Design the support for the hose connection at the back of a small vacuum pump. The steel case roof is 1.2 mm thick. Take its inner face and the inner face of the rear panel as datums. The connection's axis runs front to back, 16.2 mm below the roof; its threaded shank is 8 mm across and its 12 mm hexagon bears from behind. Users push hoses on with up to 100 N, toward the front.

The rear panel lies flat against your part and comes off for service while the connection stays put. It has 4 mm holes for M3 screws 19 mm to each side of the axis, at the same height. Quantity: 3,000 a year.

An angle does this job: a 12.5 mm foot spot-welded under the roof, and an upright that carries the connection and backs the panel. It is laser-cut from 1.2 mm DC01, which welds well to a roof of the same thickness, and bent once with a 1.2 mm inside radius.

The upright is 50 mm wide, to reach past both panel screws. At 100 N the bend sees 100 x 15.6 / 12 = 130 MPa, close to the steel's least yield of 140. Two 4.2 mm holes therefore take self-clinching M3 nuts, so that the screwed-on panel shares the push. The nuts also let the panel come off from outside.

The connection's hole is 8.4 mm. The upright runs 8 mm past its axis, and its free corners are rounded to 2 mm.

The part in FreeCAD (millimetres):

```python
"""Inlet bracket."""

import math

import FreeCAD as App
import Part
from FreeCAD import Vector

CLEAR_M8 = 8.4
CLINCH_M3 = 4.2
HEIGHT = 100
SHEET = 1.2
BEND_R = 1.2
TAB_R = 2
FOOT_H = 12.5
TOP_Z = FOOT_H + HEIGHT
FLOOR_Z = FOOT_H + SHEET
CLEAT_FOOT = 12.5
INLET_TAB = 50
PORT_EDGE = 8
ROD_L = 25
SHIM = 0.5  # picked from 0.1 to 1 to leave 0.25 over the diaphragm's hub at the top of its stroke
INSERT_T = 2
INSERT_NECK = 5
MEMBRANE = 1.5
SQUEEZE = 0.3
ROD_REACH = ROD_L + SHIM + INSERT_NECK + INSERT_T + MEMBRANE / 2  # from the eye to the middle of the rubber
DECK_Z = ROD_REACH + MEMBRANE / 2 - SQUEEZE
BASE_Z = -24
PLATE_T = 6.5
COVER_T = 6
BRACKET_T = 2
ISOLATOR_LOW = 8
BRACKET_Z = FLOOR_Z + SHEET + ISOLATOR_LOW
PUMP_Z = BRACKET_Z + BRACKET_T - BASE_Z
VALVE_Z = PUMP_Z + DECK_Z + PLATE_T
INLET_Z = VALVE_Z + COVER_T
INLET_SCREWS = [-19, 19]  # through them the rear panel shares the push on the barb
INLET_IN = TOP_Z - SHEET - INLET_Z
INLET_BRACKET = (INLET_TAB, INLET_IN + PORT_EDGE, INLET_IN, [(0, CLEAR_M8), *((x, CLINCH_M3) for x in INLET_SCREWS)])


def angle(width, height, hole_z, holes):
    """Drawn upside down: z runs down from the roof's inner face, y forward from the rear panel's.
    Its foot, on z = 0, is spot-welded under the roof; the panel lies on its upright, at y = 0."""
    def point(y, z):
        return Vector(-width / 2, y, z)

    bend = BEND_R + SHEET  # outer radius, and both arcs' centre in y and z
    outer_mid = bend - bend * math.sqrt(0.5)
    inner_mid = bend - BEND_R * math.sqrt(0.5)
    profile = Part.Wire([
        Part.makeLine(point(CLEAT_FOOT, 0), point(bend, 0)),
        Part.Arc(point(bend, 0), point(outer_mid, outer_mid), point(0, bend)).toShape(),
        Part.makeLine(point(0, bend), point(0, height)),
        Part.makeLine(point(0, height), point(SHEET, height)),
        Part.makeLine(point(SHEET, height), point(SHEET, bend)),
        Part.Arc(point(SHEET, bend), point(inner_mid, inner_mid), point(bend, SHEET)).toShape(),
        Part.makeLine(point(bend, SHEET), point(CLEAT_FOOT, SHEET)),
        Part.makeLine(point(CLEAT_FOOT, SHEET), point(CLEAT_FOOT, 0)),
    ])
    part = Part.Face(profile).extrude(Vector(width, 0, 0))

    corners = [
        e for e in part.Edges
        if abs(e.CenterOfMass.z - height) < 1e-4 and abs(abs(e.CenterOfMass.x) - width / 2) < 1e-4
    ]
    part = part.makeFillet(TAB_R, corners)

    for x, d in holes:
        part = part.cut(Part.makeCylinder(d / 2, 3 * SHEET, Vector(x, -SHEET, hole_z), Vector(0, 1, 0)))
    return part


result = angle(*INLET_BRACKET)
Part.show(result)
```
